A tripod stool needs 15,000 of these a year, three to a stool. They carry the sitter to the floor. Heights are from the floor, radii from the stool's axis.

The leg's axis meets the floor at radius 215 and leans inward by 16.5°. At its top, the hub has a socket 28 mm deep for a 25 mm (radial) x 30 mm section with 4 mm corners. The socket's mouth is square to the leg and crosses its axis at height 553.

A guide disc bears on the inner face at height 397, with a 3.5 mm pilot hole, 26 mm deep, square to that face. A steel footring of 16 mm tube, 135 mm centre-line radius, lies at height 207 and should bite 2.5 mm into the inner face. It has a 5.5 mm hole through it at each leg, square to the leg.

A foot takes up to 670 N upward on a slippery indoor floor. A person may also put 1,000 N on the ring.

The socket settles the section, so the first question is whether 25 x 30 is strong enough where the ring weakens it. The foot's 670 N acts 61 mm outside that point, which gives 41 N m. Across the 22.5 mm left under the cove, less the pilot hole, that is 41,000 / 2,236 = 18 MPa. Beech with its grain lengthwise breaks at about 105.

A moulded strip gives the 4 mm edges along the whole length. It is sawn square at the top to fill the socket, and at 16.5° at the foot so that it stands level.

The cove has the ring's own curve, so a foot's load bears on wood and not on the screw alone. The ring's pilot is 21.5 mm deep and stops 3.5 mm short of the outer face. For the disc, a 5.5 mm hole runs right through, countersunk outside for a 5 mm screw.

The part in CadQuery (millimetres):

```python
"""Leg, built upright along its own z from the middle of its foot, with +x away from the stool's axis.

The foot is level once the leg leans; the footring lies in a cove of its own shape.
"""

from math import cos, radians, sin, tan
import cadquery as cq

BOARD = 30
HUB_D = 170
SEAT_HEIGHT = 650  # at its lowest
HUB_RIM = 27  # the underside is a cone square to the legs, and this is its depth at the rim before rounding
SPLAY = 16.5
LEG, LEG_W = 25, 30  # thick and wide
LEG_EDGE_R = 4
FOOT_R = 215  # to the middle of a foot
MORTISE = 28  # depth in the hub, which takes the leg's whole section along its grain
COVE = 2.5  # depth of the footring's seat in a leg
DISC_Z = 384
DISC_T = 26
RING_R = 135  # centre line
TUBE_D = 16
HEAD_D = 10
CLEAR_D, PILOT_D = 5.5, 3.5
RING_SCREW = 35  # from inside, through the tube into each leg
SLOPE, SIN, COS = tan(radians(SPLAY)), sin(radians(SPLAY)), cos(radians(SPLAY))
HUB_TOP = SEAT_HEIGHT - 2 * BOARD
LEG_LENGTH = (HUB_TOP - HUB_RIM) * COS + (FOOT_R - HUB_D / 2) * SIN + MORTISE
DISC_SCREW_Z = DISC_Z + DISC_T / 2
RING_PILOT = RING_SCREW - TUBE_D + COVE  # only the drill's point runs on, to spare the leg's outer face
RING_OFFSET = (LEG + TUBE_D) / 2 - COVE  # from a leg's axis to the tube's
RING_Z = (FOOT_R - RING_R - RING_OFFSET / COS) / SLOPE
DISC_HOLE = DISC_SCREW_Z / COS + LEG / 2 * SLOPE
RING_HOLE = RING_Z / COS + RING_OFFSET * SLOPE

footring = (
    cq.Workplane("XZ")
    .moveTo(-RING_R, 0)
    .circle(TUBE_D / 2)
    .revolve(360, (0, 0, 0), (0, 1, 0))
    .translate((-FOOT_R, 0, RING_Z))
    .rotate((0, 0, 0), (0, 1, 0), SPLAY)
)

leg = (
    cq.Workplane("XZ")
    .polyline([
        (-LEG / 2, LEG / 2 * SLOPE),
        (LEG / 2, -LEG / 2 * SLOPE),
        (LEG / 2, LEG_LENGTH),
        (-LEG / 2, LEG_LENGTH),
    ])
    .close()
    .extrude(LEG_W / 2, both=True)
    .edges("|Z")
    .fillet(LEG_EDGE_R)
    .cut(footring)
    .copyWorkplane(cq.Workplane("YZ", origin=(LEG / 2, 0, DISC_HOLE)))
    .cskHole(CLEAR_D, HEAD_D, 90)
    .copyWorkplane(cq.Workplane("ZY", origin=(-LEG / 2, 0, RING_HOLE)))
    .hole(PILOT_D, RING_PILOT)
)

result = leg
```
